Design the cover of a cold ethanol bath. It keeps heat out and holds down a glass flask that floats.

Datum: cabinet deck, on the bath's axis.

- Rubber ring in the deck: 182.4 mm bore, flaring to 188 mm at its top, 6 mm above the deck. Its lower edge lies 17 mm below the deck. Beneath it, the bath's wall has a bore of 189 mm.
- Flask: 150 mm across; its top is flat over 60 mm and rounded beyond that at 45 mm radius. The top is to stay 25 mm below the deck; the flask pushes up with 12 N.
- Two 13 mm glass tubes rise from the flask at (0, 18) and (-18, 0). The first bends level 24 mm above the deck and runs to (41, 18), the second at 60 mm and runs to (-18, 41). The cover must lift off over both.
- Removed by hand, without tools.
- Bath at -55 °C, ethanol splashes.
- 300 a year.

The cover must insulate, give way by hand and still resist 12 N. Cross-linked polyethylene foam does all of it in one piece: it shrugs off ethanol, and its own softness makes the snap.

The plug is 182 mm across and 33 mm thick. At the bottom a foot, 188 mm across and 8 mm high, squeezes through the ring and springs out 2.8 mm beneath it. I expect it to hold about 35 N, to be tested. The underside lies 25 mm below the deck and bears on the flask's top. The hole leaves only a 2 mm wide rim of the flat to bear on, so the foam will dent a little until the rounded part bears too.

A 56 mm hole clears the tubes where they rise. Two slots, 20 mm wide, follow their level runs, so the cover lifts straight over them. Hole and slots leave part of the flask's top open to room air, which I accept.

A rigid handle would have to be bonded to soft foam. A finger recess beneath the hole's edge would be open below, and bare fingertips would end a few millimetres above glass near -55 °C. Instead, a loop of 25 mm polyester webbing keeps the hand above the foam. It is threaded through two slits, 28 by 4 mm, on the side away from the tubes, 52 and 77 mm from the axis, and its ends are sewn together above the foam, leaving room for two fingers. Under the foam it clears the flask, whose rounded top is already 5.7 mm lower at the inner slit. The loop pulls off centre, so that side of the foot comes free first; the other hand then keeps the cover level over the tubes. Router cutting suits the shape and the number.

The model, in build123d:

```python
"""Trap cover."""

from build123d import *

COVER_R = 91
COVER_TOP = 8
COVER_EDGE = 2
COVER_BOTTOM = -25
COVER_HOLE = 56
COVER_SLOT = 20
CATCH_R, CATCH_Z = COVER_R + 3, COVER_BOTTOM + 8  # the cover's foot snaps under the rim and holds the floating flask down
NECK_OFF = 18
NECK_BEND = 20
NECK_RUN = 21
CUT = Mode.SUBTRACT


def turned(*profile):
    """Body of revolution from (r, z) corners; a third number rounds the corner."""
    with BuildPart() as body:
        with BuildSketch(Plane.XZ) as half:
            Polygon(*[p[:2] for p in profile], align=None)
            for r, z, radius in (p for p in profile if len(p) == 3):
                fillet(half.vertices().sort_by_distance((r, z, 0))[0], radius)
        revolve(axis=Axis.Z)
    return body.part


STRAP_SLIT, STRAP_Y = (28, 4), (-52, -77)  # for a loop of webbing 25 wide, which keeps the hand above the foam
COVER_SLOTS = [((0, NECK_OFF), (NECK_BEND + NECK_RUN, NECK_OFF)), ((-NECK_OFF, 0), (-NECK_OFF, NECK_BEND + NECK_RUN))]

with BuildPart() as cover:
    add(turned((COVER_HOLE / 2, COVER_BOTTOM), (CATCH_R, COVER_BOTTOM), (CATCH_R, CATCH_Z), (COVER_R, CATCH_Z),
               (COVER_R, COVER_TOP, COVER_EDGE), (COVER_HOLE / 2, COVER_TOP)))
    with BuildSketch():
        for a, b in COVER_SLOTS:  # it lifts over the glass necks
            SlotCenterPoint((Vector(a) + Vector(b)) / 2, b, COVER_SLOT)
        with Locations(*[(0, y) for y in STRAP_Y]):
            SlotOverall(*STRAP_SLIT)
    extrude(amount=-COVER_BOTTOM, both=True, mode=CUT)

result = cover.part
```
